A simulator's controls and screens stand on a tower in front of the rider. Two of these uprights, 540 mm apart, carry everything between them. Coordinates: forward of the deck's middle, then up from its top, in mm.

- Base board, 12 thick, on the deck: round-ended slots with 70 of straight side, at 290 and 490 forward.
- Control shelf, 12 thick: underside at 500 up, pushed in from the rear to 425 forward.
- Pedal tray, 12 thick: underside at 66 up, tenons at 345 and 555 forward.
- Front panels, 12 thick: one rises from (706, 18), leaning forward 16°, tenons 55 and 223 along it; one from (774, 304), leaning back 18°, tenons 100 and 390 along it. All tenons are 70 long.
- Screen beam: two M8 bolts at (485, 977) and (535, 977). It weighs 17 kg with its screens, centred about 200 behind the bolts, shared by both uprights.
- The deck tilts 8°. Keep it light. 120 a year.

Five boards and a beam have to meet at set angles, so the upright should locate them all by itself. Routed from 12 mm birch plywood, it does that in one program, with no jig for the angles.

Tenons of the tray and front panels enter slots 12.2 mm wide, which leaves 0.1 mm a side for glue. That holds for boards of exactly 12.0 mm. Plywood sold as 12 mm can be half a millimetre thicker or thinner, so each batch is measured and PLY set to its thickness before routing. The slots' round ends lie beyond the 70 mm tenons, so no corner needs squaring. Two tenons at the foot enter the base board, with 7 mm reliefs at their roots for the cutter. The shelf slides into a slot open to the rear, and an arm below carries it.

Above the shelf a column rises to 1,030 mm, where it has tapered to 110 mm wide, for the beam's two 9 mm holes. Half the screens' weight, 85 N at 200 mm, puts up to 380 N on a bolt, or 4 MPa on the wood. Five windows with 14 mm corners take out weight between the joints. There are also two narrow upright slots, one above the shelf and one below it.

The part in FreeCAD (millimetres):

```python
"""Tower side. x is the rider's forward, y up."""

import math

import FreeCAD as App
import Part
from FreeCAD import Vector

PLY = 12  # set to each batch's measured thickness
JOINT_PLAY = 0.1
RELIEF_R = 3.5
BASE_TENONS, TENON_L = (290, 490), 70
SHELF_Z = 500
SHELF_ROOT = 425
SIDE_FOOT = [(214, PLY), (570, PLY), (720, 0), (806, 288), (565, 1030), (455, 1030), (455, 570), (353, 524)]
SIDE_ARM = [(250, 467), (446, 394), (461, 356), (426, 283), (214, 53)]
SIDE_WINDOWS = [[(542, 762), (588, 762), (622, 650), (542, 650)], [(540, 570), (624, 626), (654, 534), (540, 526)], [(540, 476), (670, 476), (712, 358), (540, 420)],
                [(548, 352), (740, 288), (688, 96)], [(506, 300), (594, 112), (384, 120), (428, 192)]]
SIDE_SLOTS, SIDE_SLOT_L = [(500, 720), (506, 428)], 66
UPPER_FOOT = (774, 304)
UPPER_LEAN = 18
UPPER_TENONS = (100, 390)
LOWER_FOOT = (706, 18)
LOWER_LEAN = -16
LOWER_TENONS = (55, 223)
TRAY_Z = 66
TRAY_TENONS = (345, 555)
SCREEN_Z = 977
BEAM_BOLTS_Y = (485, 535)
CLEAR = {3: 3.4, 4: 4.5, 5: 5.5, 6: 6.6, 8: 9, 10: 11}  # clearance holes, ISO 273


def plate(edges):
    return Part.Face(Part.Wire(edges)).extrude(Vector(0, 0, PLY))


def rounded(corners, radius, soft=None):
    """A plate with the soft corners rounded, or all of them if soft is not given."""
    points = [Vector(x, y, 0) for x, y in corners]
    ends = []  # where each corner's rounding starts and ends, and its arc
    for i, p in enumerate(points):
        if soft is not None and corners[i] not in soft:
            ends.append((p, p, None))
            continue
        u = (points[i - 1] - p).normalize()
        v = (points[(i + 1) % len(points)] - p).normalize()
        half = u.getAngle(v) / 2
        start = p + u * (radius / math.tan(half))
        end = p + v * (radius / math.tan(half))
        middle = p + (u + v).normalize() * (radius / math.sin(half) - radius)
        ends.append((start, end, Part.Arc(start, middle, end).toShape()))
    edges = []
    for i, (start, end, arc) in enumerate(ends):
        if arc:
            edges.append(arc)
        edges.append(Part.LineSegment(end, ends[(i + 1) % len(ends)][0]).toShape())
    return plate(edges)


def holes(places, d):
    return [Part.makeCylinder(d / 2, PLY, Vector(x, y, 0)) for x, y in places]


def mortise(x, y, length=TENON_L, rotation=0):
    h, r = length / 2, PLY / 2 + JOINT_PLAY
    slot = plate([
        Part.LineSegment(Vector(-h, -r, 0), Vector(h, -r, 0)).toShape(),
        Part.Arc(Vector(h, -r, 0), Vector(h + r, 0, 0), Vector(h, r, 0)).toShape(),
        Part.LineSegment(Vector(h, r, 0), Vector(-h, r, 0)).toShape(),
        Part.Arc(Vector(-h, r, 0), Vector(-h - r, 0, 0), Vector(-h, -r, 0)).toShape(),
    ])
    slot.Placement = App.Placement(Vector(x, y, 0), App.Rotation(Vector(0, 0, 1), rotation))
    return slot


low, high = SHELF_Z, SHELF_Z + PLY + 2 * JOINT_PLAY
soft = [*SIDE_FOOT[1:7], *SIDE_ARM]
side = rounded([*SIDE_FOOT, (SIDE_FOOT[-1][0], low), (SIDE_ARM[0][0], low), *SIDE_ARM], 14, soft)

cuts = [mortise(SHELF_ROOT - 100, (low + high) / 2, 200)]  # the shelf slides in
cuts += [rounded(window, 14) for window in SIDE_WINDOWS]
cuts += [mortise(x, y, SIDE_SLOT_L, 90) for x, y in SIDE_SLOTS]
for foot, lean, places in ((UPPER_FOOT, UPPER_LEAN, UPPER_TENONS), (LOWER_FOOT, LOWER_LEAN, LOWER_TENONS)):
    line = App.Placement(Vector(*foot, 0), App.Rotation(Vector(0, 0, 1), 90 + lean))
    for along in places:
        p = line.multVec(Vector(along, 0, 0))
        cuts.append(mortise(p.x, p.y, rotation=90 + lean))
cuts += [mortise(y, TRAY_Z + PLY / 2) for y in TRAY_TENONS]
# a relief at each tenon root for the cutter
cuts += holes([(y + k * (TENON_L / 2 + RELIEF_R), PLY) for y in BASE_TENONS for k in (-1, 1)], 2 * RELIEF_R)
cuts += holes([(y, SCREEN_Z) for y in BEAM_BOLTS_Y], CLEAR[8])
side = side.cut(cuts)

tenons = [Part.makeBox(TENON_L, PLY, PLY, Vector(y - TENON_L / 2, 0, 0)) for y in BASE_TENONS]
side = side.fuse(tenons).removeSplitter()

result = side
Part.show(result)
```
